- Fills the step between a robot pedestal and a tie plate that joins it to a table, so that the plate lies flat.
- The pedestal's steel face and the back of the plate are parallel, 40 mm apart.
- Four M6 screws pass from the plate into the pedestal, at x 0 and 50 mm and 13 mm above and below the middle line.
- A sheet metal skin starts 27 mm from that line.
- The plate passes up to 0.75 kN along its length, by friction.
- Dry indoor use; 20 a year.

The thickness is given: 40 mm. What remains is whether to fill the step with loose tubes on the screws or with one solid piece. The pull acts 40 mm off the pedestal and tips the filling with 0.75 × 40 = 30 N m. A single block takes that over the 50 mm between its screws, with 600 N a pair. Loose tubes would lean one by one.

The block is 74 mm long and 50 mm high, which puts 12 mm from each hole's centre to the nearest edges and leaves 2 mm to the skin.

It is sawn from aluminium flat bar and drilled with four 6.6 mm holes. In aluminium it weighs 0.4 kg, and indoors it needs no coating. Filing by hand removes the burrs, which would otherwise keep the faces from lying flat.

The model, in FreeCAD:

```python
"""Joining block."""

import FreeCAD as App
import Part
from FreeCAD import Vector

CLEAR = {6: 6.6}

PEDESTAL = {"depth": 560}
PEDESTALS = {"B": (647, 970)}
TABLE = {"depth": 600}
WORK_TABLE = (0, 990)

JOIN_BOLTS = [(x, z) for x in (0, 50) for z in (-13, 13)]
JOIN_BLOCK = {
    "start": -12,
    "end": 62,
    "high": 50,
    "thick": WORK_TABLE[1] + TABLE["depth"] / 2 - PEDESTALS["B"][1] - PEDESTAL["depth"] / 2,
}

b = JOIN_BLOCK

block = Part.makeBox(b["end"] - b["start"], b["high"], b["thick"], Vector(b["start"], -b["high"] / 2, 0))
holes = [Part.makeCylinder(CLEAR[6] / 2, b["thick"] + 2, Vector(x, z, -1)) for x, z in JOIN_BOLTS]

result = block.cut(holes)
Part.show(result)
```
